Job: to measure how the distance between two corners of a soft robotic skin changes, as an air muscle beside it shortens.

- It lies flat under a fabric tab at one corner, starting 17 mm from the muscle's end. Between a fold in the tab and the tab's edge there is 11 mm of width.
- That end is held to the tab and carries two thin leads.
- An elastic cord of 0.8 mm ties the other end to the next corner, with 1 N at most.
- The corners come as close as 107 mm while the muscle pulls, and closer when it hangs slack. The part must then fold without harm.
- Its signal should rise steadily with length, and it must hardly resist the muscle.
- The robot has sixty, and five robots are built a year.

A capacitor made of rubber fits this job: stretched, it grows longer and thinner, and its capacitance rises with length. The strip is a laminate of five silicone layers: ground, dielectric, signal, dielectric, ground. The outer grounds screen the signal. At Shore 10 A it is soft enough to follow a cord that pulls 1 N at most.

It measures 60 × 7 × 1 mm, which leaves width to spare under the tab and length for the cord even at 107 mm. The electrodes stop 7 mm short of each end, so one end can be sewn to the tab and the other holds a 2 mm eye for the cord, without cutting a live layer. Cloth is cast into both ends, because stitches and a thin cord would cut into bare silicone this soft. Round the eye 5 mm² of section remains, so 1 N makes 0.2 MPa. Corners are rounded to 1 mm.

The laminate is cured as a sheet and the strips are laser-cut from it, outside their electrodes. That needs no die, and the outline can still change.

The model, in CadQuery:

```python
"""Strain sensor 60. Cut from a five-layer laminate of Shore 10 A silicone: ground, dielectric, signal, dielectric, ground.
One end is sewn to the tab and carries the leads. An elastic leash from the eye to the next corner keeps it taut while the muscle pulls, with 1 N at most.
The origin is at the middle of the sewn end, 17 mm along from the muscle's end, on the face away from the tab; x runs toward the eye."""

import cadquery as cq

SENSOR_L = 60
SENSOR_W = 7
SENSOR_T = 1
SENSOR_END = 7
SENSOR_EYE_D = 2

sensor = (
    cq.Workplane("XY")
    .box(SENSOR_L, SENSOR_W, SENSOR_T, centered=(False, True, False))
    .edges("|Z")
    .fillet(1)
    .cut(
        cq.Workplane("XY")
        .center(SENSOR_L - SENSOR_END / 2, 0)
        .circle(SENSOR_EYE_D / 2)
        .extrude(SENSOR_T)
    )
)

result = sensor
```
